A servo drives the worm that positions a gear shaper's stroke. This part carries the servo on the gear housing and encloses the coupling. Distances are outward from the housing's end face.

- Housing: an end face at least 136 mm square, with a 62 mm bore on the worm's axis and four M8 threads, 16 mm deep, at the corners of a 90 mm square about it. The worm bearing's outer ring lies 12 mm inside and must be backed there.
- Worm: a 30 mm journal passes through. Gear oil must not reach the coupling.
- Coupling: 65 mm across. The worm's hub runs from 13 to 65 mm, and the servo's hub adds 35. A set screw at 28 mm points up and must be reachable after assembly.
- Servo: spigot 110 mm, four M10 screws on a 165 mm circle at 45 degrees, 6 N m.
- Servo and worm must be in line.
- Surroundings: oil mist, 10 to 40 °C.
- 20 a year.

Servo and seal must sit on the worm's axis, so one solid piece carries both their seats and the spigot that centres them in the housing. At 20 a year I saw it from 140 mm square C45 bar, mill the sides to 136 mm, and turn it in a four-jaw chuck to 132 long with the spigot.

A 61.94 mm spigot enters the housing by 12 mm and backs the bearing's outer ring. It has an O-ring groove. Behind it sits a 30 x 47 x 7 lip seal, which keeps the oil from the coupling.

The coupling's room is 80 mm wide, 7.5 mm clear all round. The two hubs end at 100 mm, and the servo's recess, 110 across and 8 deep, has its floor at 112.

Four M8 screws of 120 mm run the full length into the housing. Their heads are sunk 14 mm, so the servo lies flat over them. Its own M10 threads are further out in the corners.

A 9 mm hole from the top leads to the set screw, and an M10 x 1 plug closes it.

CAD program (build123d, mm):

```python
"""Motor flange. Z runs outward from the housing's end face, and the top is at -Y."""

import math
from build123d import *

RUN = 0.06
LEAD_IN = 1
EDGE_BREAK = 0.5
RELIEF = (2.5, 0.3, 0.6, 15)
PIVOT_D = 60
PIVOT_SPIGOT = 80
WORM_X, WORM_Z, WORM_PHASE, WORM_BOX, WORM_BOX_Y = 84, 158, 90, 136, (-97, 108)
WORM_SEATS, WORM_END, HUB_SCREW_R, HUB_SCREW_Z = (-85, 96), (24, -143, -110), 31, 15
FLANGE_L, FLANGE_BORE, FLANGE_SCREWS = 120, 80, 90
FLANGE_RECESS, FLANGE_PCD = (110, 8), 165  # for a feed servo with the 140 square flange: spigot 110, four M10 on 165
CUP_BACKING = 53
PIN_COLLAR = 50
SLEEVE_D = 48
PORT_D = 10
PORT_PITCH = 1
PORT_DEPTH = 8
PITCH = {3: 0.5, 4: 0.7, 5: 0.8, 6: 1, 8: 1.25, 10: 1.5, 12: 1.75, 14: 2, 16: 2}
CLEAR = {3: 3.4, 4: 4.5, 5: 5.5, 6: 6.6, 8: 9, 10: 11, 12: 13.5, 16: 17.5}
SINK = {3: 6, 4: 8, 5: 10, 6: 11, 8: 14, 10: 18, 12: 20}
BEARING = {"NN3016": (80, 125, 34), "7212": (60, 110, 22), "22208": (40, 80, 23), "30212": (60, 110, 23.75),
           "30206": (30, 62, 17.25), "61814": (70, 90, 10), "6205": (25, 52, 15), "6208": (40, 80, 18),
           "NATR10": (10, 30, 15)}
SEALS = {"Crank seal": (90, 110, 12), "Flywheel seal": (70, 90, 10), "Screw seal": (100, 120, 12),
         "Worm seal": (30, 47, 7), "Lid seal": (30, 55, 7), "Main bearing seal": (75, 100, 10),
         "Paired bearing seal": (70, 100, 10), "Rod seal": (PIN_COLLAR, 62, 7), "Rod cover seal": (SLEEVE_D, 62, 8),
         "Pivot inner seal": (PIVOT_D, 80, 8), "Pivot outer seal": (PIVOT_SPIGOT, 115, 10)}
CORD_GROOVE = (3.3, 2)
CUT = Mode.SUBTRACT
ABOVE, BELOW = (Align.CENTER, Align.CENTER, Align.MIN), (Align.CENTER, Align.CENTER, Align.MAX)
NEAR, DOWN = Rot(90, 0, 0), Rot(180, 0, 0)
FRONT, FAR, REAR = (Rot(0, 0, angle) * NEAR for angle in (90, 180, 270))


def spin(angle):
    return Rot(0, 0, angle)


def lift(z):
    return Pos(0, 0, z)


def polar(radius, angle):
    return radius * math.cos(math.radians(angle)), radius * math.sin(math.radians(angle))


def about(middle, width):
    return middle - width / 2, middle + width / 2


def mid(span):
    return sum(span) / 2


def size(span):
    return abs(span[1] - span[0])


def bolt_circle(pcd, count, z=0, start=0):
    return [Pos(*polar(pcd / 2, start + 360 * k / count), z) for k in range(count)]


def corners(length, width, z=0, edge=0):
    return [Pos(a * (length / 2 - edge), b * (width / 2 - edge), z) for a in (-1, 1) for b in (-1, 1)]


WORM_AXIS = Pos(WORM_X, 0, WORM_Z) * FAR
FLANGE_SEAT = WORM_AXIS * lift(WORM_BOX_Y[0]) * DOWN
HUB_SEAT = WORM_AXIS * spin(WORM_PHASE) * lift(WORM_END[2]) * DOWN
HUB_SCREW, HUB_PLUG = (Pos(radius, 0, HUB_SCREW_Z) * FRONT for radius in (HUB_SCREW_R, WORM_BOX / 2))
SERVO_HOLES = bolt_circle(FLANGE_PCD, 4, FLANGE_L, 45)
HUB_KEY_HOLE = FLANGE_SEAT.inverse() * HUB_SEAT * HUB_PLUG
FLANGE_BOLTS = corners(FLANGE_SCREWS, FLANGE_SCREWS, FLANGE_L - 14)


def across(axis, span):
    """The sketch plane of a feature that runs along the axis over the span."""
    low, high = sorted(span)
    return {"x": Plane.YZ.offset(low), "y": Plane.XZ.offset(-high), "z": Plane.XY.offset(low)}[axis]


def prism(axis, span, points, radius=0, mode=Mode.ADD):
    plane = across(axis, span)
    with BuildSketch(plane) as outline:
        Polygon(*points, align=None)
        if radius:
            fillet(outline.vertices(), radius)
    extrude(outline.sketch, amount=size(span), dir=plane.z_dir, mode=mode)


def block(x, y, z, radius=0, axis="z", mode=Mode.ADD):
    """A box; its edges along the axis are rounded."""
    span, (a0, a1), (b0, b1) = {"x": (x, y, z), "y": (y, x, z), "z": (z, x, y)}[axis]
    prism(axis, span, [(a0, b0), (a1, b0), (a1, b1), (a0, b1)], radius, mode)


def sector(radii, half, span, middle=0, mode=Mode.ADD):
    with BuildSketch(Plane.XZ.rotated((0, 0, middle - half))) as section:
        with Locations((mid(radii), mid(span))):
            Rectangle(size(radii), size(span))
    revolve(section.sketch, Axis.Z, 2 * half, mode=mode)


def turned(points, mode=Mode.ADD, rounded=(), radius=0):
    """A profile of (radius, z), revolved about z; some of its corners may be rounded."""
    with BuildSketch(Plane.XZ) as section:
        Polygon(*points, align=None)
        if rounded:
            fillet([section.vertices().sort_by_distance(corner)[0] for corner in rounded], radius)
    revolve(section.sketch, Axis.Z, mode=mode)


def stepped(steps, edge=0, mode=Mode.ADD):
    """A stepped shaft or bore along z, both ends chamfered by edge."""
    rim = [(d / 2, z) for d, *span in steps for z in span]
    (r0, z0), (r1, z1) = rim[0], rim[-1]
    if edge:
        rim = [(r0 - edge, z0), (r0, z0 + edge), *rim[1:-1], (r1, z1 - edge), (r1 - edge, z1)]
    turned([(0, z0), *rim, (0, z1)], mode)


def shouldered(steps, edge=LEAD_IN, ground=()):
    """A turned piece with every outer corner chamfered; the steps that are ground end in a relief at their shoulder."""
    points, roots, (width, depth, radius, ramp) = [], [], RELIEF
    for k, (diameter, *span) in enumerate(steps):
        r = diameter / 2
        for z, inward in zip(span, (1, -1)):
            beside = steps[k - inward][0] if 0 <= k - inward < len(steps) else 0
            cut = EDGE_BREAK if beside else edge
            if beside < diameter - 2 * cut:
                corner = [(r - cut, z), (r, z + inward * cut)]
            elif k in ground and beside > diameter + 2 * radius:
                floor = width - depth / math.tan(math.radians(ramp))
                corner = [(r - depth, z), (r - depth, z + inward * floor), (r, z + inward * width)]
                roots.append(corner[0])
            else:
                corner = [(r, z)]
            points += corner[::inward]
    turned([(0, steps[0][1]), *points, (0, steps[-1][2])], rounded=roots, radius=radius)


def drill(places, diameter, depth, align=BELOW):
    with Locations(*places):
        Cylinder(diameter / 2, depth, align=align, mode=CUT)


def seat(places, diameter, depth, edge=LEAD_IN):
    """Bores with a lead-in at the mouth."""
    with BuildPart() as bore:
        turned([(0, -depth), (diameter / 2, -depth), (diameter / 2, -edge), (diameter / 2 + edge, 0), (0, 0)])
    with Locations(*places):
        add(bore.part, mode=CUT)


def tap(places, thread, length):
    """Tapped holes for screws of that length under the head."""
    depth = math.ceil(length + 1.5 * PITCH[thread])
    with BuildPart() as hole:
        stepped([(round(thread - PITCH[thread] + 0.01, 1), -math.ceil(depth + 3 * PITCH[thread]), -depth), (thread, -depth, 0)])
    with Locations(*places):
        add(hole.part, mode=CUT)


def clear(places, thread, depth, sink=0):
    """Clearance holes under the heads, and counterbores over them."""
    drill(places, CLEAR[thread], depth)
    if sink:
        drill(places, SINK[thread], sink, ABOVE)


def oil_port(places, depth, spot=0, bore=4):
    drill(places, PORT_D, PORT_DEPTH + 2)
    drill(places, PORT_D - PORT_PITCH, PORT_DEPTH + 4)
    drill(places, bore, depth)
    if spot:
        drill(places, 18, spot, ABOVE)


def cord_groove(bore, z):
    """An O-ring's groove in the spigot for that bore."""
    width, depth = CORD_GROOVE
    sector((bore / 2 - depth, bore / 2), 180, about(z, width), 180, CUT)


reach, cup, (shaft, seal, width) = WORM_SEATS[0] - WORM_BOX_Y[0], BEARING["30206"][1], SEALS["Worm seal"]
with BuildPart() as flange:
    block(about(0, WORM_BOX), about(0, WORM_BOX), (0, FLANGE_L))
    chamfer(flange.edges().filter_by(Axis.Z), 5)
    shouldered([(cup - RUN, -reach, width)])
    cord_groove(cup, -reach / 2)
    # seal seat, the room for the coupling, and the servo's recess
    stepped([(CUP_BACKING, -reach, 0), (shaft + 4, 0, FLANGE_L)], mode=CUT)
    seat([DOWN], seal, width, EDGE_BREAK)
    drill([lift(FLANGE_L)], FLANGE_BORE, FLANGE_L - width - 3)
    seat([lift(FLANGE_L)], *FLANGE_RECESS, EDGE_BREAK)
    clear(FLANGE_BOLTS, 8, FLANGE_L, FLANGE_L)
    tap(SERVO_HOLES, 10, 18)
    oil_port([HUB_KEY_HOLE], WORM_BOX / 2, bore=PORT_D - PORT_PITCH)  # plugged way to the hub's set screw

result = flange.part
```
